- Leads grinding water from a fixed inlet into the hollow spindle shaft below it, which turns at up to 7000 rpm.
- Datum: the shaft's upper end, on the shaft's vertical axis.
- Shaft: bore 10 mm, running straight down from the datum for more than 500 mm. Nothing may rub on it.
- Inlet: a seat of 9.1 mm bore from 6 to 16 mm above the datum. It ends at a shoulder, where a 6 mm water way comes in from above.
- Between seat and shaft lies an open room, 6 mm high. Water that splashes back collects there and drains off; it should be little.
- Deionised water at up to 3 bar and 5 L/min.
- 50 a year.

Water has to pass from a standing part into a turning one without a seal that could wear. A plain tube that hangs in the shaft's bore does this.

- **Diameter 9 mm:** it fits the 9.1 mm seat and leaves 0.5 mm all round in the 10 mm bore, so nothing touches at 7000 rpm if it hangs straight. The seat alone doesn't see to that: its play of 0.1 mm over 10 mm lets the lower end, 38 mm further down, lean by 0.43 mm, which leaves only 0.07 mm. A jig must therefore hold the lower end within 0.1 mm of the seat's axis until the bond has set.
- **Bore 6 mm:** it carries on the inlet's water way without a step. At 5 L/min the water runs at 83,300 mm³/s / 28.3 mm² = 2.9 m/s.
- **Length 48 mm:** 10 mm sits in the seat, 6 mm crosses the open room and 32 mm reaches into the shaft. Splash must climb those 32 mm through the narrow gap.
- **Bonded in:** even 3 bar over the full 9 mm section pushes with only 0.3 MPa × 63.6 mm² = 19 N, or 0.07 MPa on the bond.

The material is 304 tube, which stands deionised water. It is sawn to length, deburred at both ends and passivated; no other machining is needed.

The part in build123d (millimetres):

```python
"""Lance. It reaches into the shaft's bore without touching it. z = 0 is its lower end, 32 below the shaft's upper end."""

import math
from build123d import *

WATER_WAY_D = 6
LANCE_D = 9
LANCE_L = 48
ADD = Mode.ADD


def outline(points):
    """A sketch through (u, v) or (u, v, corner radius)."""
    with BuildSketch() as sketch:
        Polygon(*[p[:2] for p in points], align=None)
        for radius in sorted({p[2] for p in points if len(p) > 2 and p[2]}):
            rounded = [p[:2] for p in points if p[2:] == (radius,)]
            fillet([v for v in sketch.vertices() if any(math.dist(p, (v.X, v.Y)) < 1e-5 for p in rounded)], radius)
    return sketch.sketch


def oblong(us, vs, r=0):
    return [(us[0], vs[0], r), (us[1], vs[0], r), (us[1], vs[1], r), (us[0], vs[1], r)]


def turned(profile, mode=ADD):
    """Revolves a profile of (radius, z) about z."""
    revolve(Plane.XZ * outline(profile), Axis.Z, mode=mode)


def sleeve(bore, d, zs, mode=ADD):
    turned(oblong((bore / 2, d / 2), zs), mode)


bore = WATER_WAY_D
d = LANCE_D
high = LANCE_L

with BuildPart() as ring:
    sleeve(bore, d, (0, high))

result = ring.part
```
